A robot's cables rise through the middle of its swing drive, and a fixed tube must keep them off the turning gears and keep the grease in. Measured upward from the underside of the base's ceiling, where the tube is held, it passes gears with a 96 mm bore that turn at up to 770 rpm. A rotating lip seal for a 90 mm shaft runs on it from 199 to 211 mm. An O-ring of 105 mm bore and 2.5 mm section lies in a groove in the ceiling. The cable bundle is about 44 mm across and twists 185° each way, rubbing over the upper rim, which gets a clip-on protector for 5 mm edges. 400 a year.

The seal fixes the outside at 90 mm and leaves 3 mm all round to the gears. An 80 mm bore gives the bundle room to twist and leaves a 5 mm wall, which is what the edge protector grips.

I turn the tube from thick C45 tube, with the flange in one piece, so no weld can warp the seal's track. The outside is ground, because the lip runs on it. It ends 228 mm above the ceiling, 17 mm past the seal, so grease and lip stay clear of the rim. The 1.5 mm chamfer there leads the seal on without cutting it.

The flange is 140 mm across and 8 mm thick. It covers the O-ring, and four M6 screws on a 122 mm circle stand outside the ring, so their holes need no sealing.

The model, in build123d:

```python
"""Guard tube, upright as fitted: z = 0 is the underside of its flange, and the base's ceiling is at z = 8."""

import math
from typing import NamedTuple
from build123d import *

CUT = Mode.SUBTRACT


class Bore(NamedTuple):
    """A milled round seat or face about the z axis of a plane, cut from its mouth to its floor."""
    on: Plane
    d: float
    mouth: float
    floor: float
    fit: bool = False  # finished to size, with a lead-in chamfer
    island: float = 0  # a spigot that is left standing


class Flat(NamedTuple):
    """A milled rectangle, centred on a plane."""
    on: Plane
    length: float
    width: float
    mouth: float
    floor: float
    corner: float = 10


class Groove(NamedTuple):
    """A ring cut by a disc cutter that enters at one diameter and stops at another."""
    on: Plane
    enters: float
    stops: float
    mouth: float
    floor: float


class Holes(NamedTuple):
    """A pattern of holes: drilled, tapped, reamed, bored or spot-faced."""
    on: Plane
    at: list
    d: float
    mouth: float
    floor: float
    kind: str = "drill"
    pitch: float = 0  # if not coarse


class Round(NamedTuple):
    """A turned piece: (diameter, height at which it ends) from z = 0, outside and inside."""
    outside: tuple
    inside: tuple = ()
    edge: float = 0.5  # chamfer
    grooves: tuple = ()  # diameters of mouth and floor, start, end
    spline: tuple = ()  # broached: the shaft's diameter, start, end
    pitch: float = 0  # of a thread on the last step


class Key(NamedTuple):
    """Parallel key DIN 6885 A, with the depths of its ways."""
    width: float
    height: float
    length: float
    in_shaft: float
    in_hub: float


class Gear(NamedTuple):
    """A spur gear whose teeth stand on z = 0, or on a foot of some diameter and height."""
    module: float
    teeth: int
    face: float
    hub: tuple = ()
    inside: tuple = ()
    key: Key | None = None
    foot: tuple = ()
    grooves: tuple = ()
    spline: tuple = ()
    thinned: float = 0.04  # in modules: its share of the backlash, which leaves room for what the quench moves

    @property
    def backlash(self):
        return self.thinned * self.module

    @property
    def start(self):
        return self.foot[1] if self.foot else 0

    @property
    def blank(self):
        rim = (self.module * (self.teeth + 2), self.start + self.face)
        return Round((*[self.foot] * bool(self.foot), rim, *self.hub), self.inside, grooves=self.grooves, spline=self.spline)

    @property
    def length(self):
        return self.inside[-1][1]

    @property
    def keyway(self):
        return min(d for d, _ in self.inside) / 2 + self.key.in_hub


def polar(r, angle):
    return r * math.cos(math.radians(angle)), r * math.sin(math.radians(angle))


def bolt_circle(count, circle, start=0.5):
    return [polar(circle / 2, (k + start) * 360 / count) for k in range(count)]


def oblong(x0, x1, y0, y1, radius=0):
    return [(x, y, radius) if radius else (x, y) for x, y in ((x0, y0), (x1, y0), (x1, y1), (x0, y1))]


def about_z(x=0, y=0, turn=0):
    return Plane((x, y, 0), (*polar(1, turn), 0), (0, 0, 1))


def screw_holes(on, screws, mouth, floor, kind="drill"):
    count, thread, circle = screws
    return Holes(on, bolt_circle(count, circle), thread if kind == "tap" else CLEAR[thread], mouth, floor, kind)


def spline_teeth(d, length):
    return Gear(SPLINE_MODULE, round(d / SPLINE_MODULE) - 2, length, thinned=PLAY / SPLINE_MODULE)


PITCH = {3: 0.5, 4: 0.7, 5: 0.8, 6: 1, 8: 1.25, 10: 1.5, 12: 1.75, 16: 2, 20: 2.5}
CLEAR = {3: 3.4, 4: 4.5, 5: 5.5, 6: 6.6, 8: 9, 10: 11, 12: 13.5, 16: 17.5, 20: 22}
LEAD_IN = 1
PLAY = 0.04
SPLINE_MODULE = 1
RELIEF_R = 3
TIGHT = 0.02
CENTRE = [(0, 0)]
ON_Z = about_z()
TUBE_SEAL = (90, 110, 12)
GUARD_TUBE = Round(((140, 8), (TUBE_SEAL[0], 236)), ((80, 236),), 1.5)
GUARD_SCREWS = (4, 6, 122)
GUARD_CUTS = [screw_holes(ON_Z, GUARD_SCREWS, 0, GUARD_TUBE.outside[0][1])]


def outline(*corners):
    """A face through corners (x, y) or (x, y, radius)."""
    turn = sum(a[0] * b[1] - a[1] * b[0] for a, b in zip(corners, corners[1:] + corners[:1]))
    with BuildSketch() as sketch:
        Polygon(*[c[:2] for c in corners[::1 if turn > 0 else -1]], align=None)
        for x, y, radius in (c for c in corners if len(c) == 3):
            fillet(sketch.vertices().sort_by_distance((x, y, 0))[0], radius)
    return sketch.sketch


def centred(length, width, radius=0):
    return oblong(-length / 2, length / 2, -width / 2, width / 2, radius)


def extruded(on, start, end, corners, draft=0, mode=Mode.ADD):
    extrude(on.offset(start) * outline(*corners), end - start, taper=draft, mode=mode)


def revolved(on, *profile, mode=Mode.ADD):
    """A profile of (radius, height) or (radius, height, blend), turned about the plane's z axis."""
    revolve(Plane(on.origin, on.x_dir, -on.y_dir) * outline(*profile), Axis(on.origin, on.z_dir), mode=mode)


def rounds(on, d, start, end, at=CENTRE, mode=Mode.ADD):
    with Locations(on.offset((start + end) / 2)), Locations(*at):
        Cylinder(d / 2, abs(end - start), mode=mode)


def ring(on, bore, outside, start, end, mode=Mode.ADD):
    revolved(on, *oblong(bore / 2, outside / 2, start, end), mode=mode)


def tap_drill(holes):
    """The core drill of a thread, and the level that it reaches."""
    pitch = holes.pitch or PITCH[holes.d]
    return round((holes.d - pitch) * 20) / 20, holes.floor + math.copysign(3 * pitch, holes.floor - holes.mouth)


def machine(cuts):
    """Cuts seats, flats, grooves and holes into the piece that is being built."""
    drilled = []
    for cut in cuts:
        up = math.copysign(1, cut.mouth - cut.floor)
        above, lead = cut.mouth + up * 0.5, cut.mouth - up * LEAD_IN
        match cut:
            case Flat():
                extruded(cut.on, cut.floor, above, centred(cut.length, cut.width, cut.corner), mode=CUT)
            case Groove():
                ring(cut.on, cut.enters, cut.stops, cut.mouth, cut.floor, CUT)
            case Bore(fit=False):
                ring(cut.on, cut.island, cut.d, cut.floor, above, CUT)
            case Bore(island=0) | Holes(kind="bore" | "blind" | "through"):
                r = cut.d / 2
                revolved(cut.on, (0, cut.floor), (r, cut.floor), (r, lead), (r + LEAD_IN + 0.5, above), (0, above), mode=CUT)
            case Bore():
                r = cut.island / 2
                revolved(cut.on, (cut.d / 2, cut.floor), (r, cut.floor), (r, lead), (r - LEAD_IN - 0.5, above), (cut.d / 2, above), mode=CUT)
            case Holes(kind="pointed"):
                revolved(cut.on, (0, cut.floor - up * 0.3 * cut.d), (cut.d / 2, cut.floor), (cut.d / 2, above), (0, above), mode=CUT)
            case Holes():
                with BuildPart(mode=Mode.PRIVATE) as holes:
                    rounds(cut.on, cut.d, above, cut.floor, cut.at)
                    if cut.kind == "tap":
                        rounds(cut.on, tap_drill(cut)[0], cut.mouth, tap_drill(cut)[1], cut.at)
                drilled += holes.solids()
    if drilled:
        add(drilled, mode=CUT)


def stepped(steps, side, edge):
    """(radius, height) along a turned piece's outside (side 1) or inside (-1), its edges chamfered."""
    points, start = [], 0
    for k, (d, end) in enumerate(steps):
        for level, way, other in ((start, 1, k - 1), (end, -1, k + 1)):
            rise = side * (d - steps[other][0]) / 2 if 0 <= other < len(steps) else math.inf
            corner = [(d / 2 - side * edge, level), (d / 2, level + way * edge)][::way]
            points += corner if d and rise > 2 * edge else [(d / 2, level)]
        start = end
    return points


def turned(size):
    revolved(ON_Z, *stepped(size.outside, 1, size.edge), *stepped(size.inside or ((0, size.outside[-1][1]),), -1, size.edge)[::-1])
    for mouth, floor, start, end in size.grooves:
        if end - start > 4 * RELIEF_R:
            revolved(ON_Z, *oblong(floor / 2, mouth, start, end, RELIEF_R), mode=CUT)
        else:
            ring(ON_Z, mouth + math.copysign(1, mouth - floor), floor, start, end, CUT)
    if size.spline:
        extruded(ON_Z, *size.spline[1:], spline_socket(size.spline[0]), mode=CUT)


def half_tooth(module, teeth, r, backlash):
    """Half the angle, in degrees, that a 20 degree involute tooth covers at a radius."""
    pitch = module * teeth / 2
    unrolled = lambda q: math.tan(a := math.acos(min(pitch * math.cos(math.radians(20)) / q, 1))) - a
    return math.degrees((math.pi * module / 2 - backlash) / (2 * pitch) + unrolled(pitch) - unrolled(r))


def spline_socket(d):
    """The corners of the broach for a 20 degree involute spline."""
    size = spline_teeth(d, 0)
    pitch = size.module * size.teeth / 2
    flank = [(r, half_tooth(size.module, size.teeth, r, -TIGHT)) for r in (pitch - 0.55 * size.module, pitch + 0.25 * size.module, pitch + 1.05 * size.module)]
    return [polar(r, k * 360 / size.teeth + side * half) for k in range(size.teeth) for side in (-1, 1) for r, half in flank[::-side]]


with BuildPart() as tube:
    turned(GUARD_TUBE)
    machine(GUARD_CUTS)

result = tube.part
```
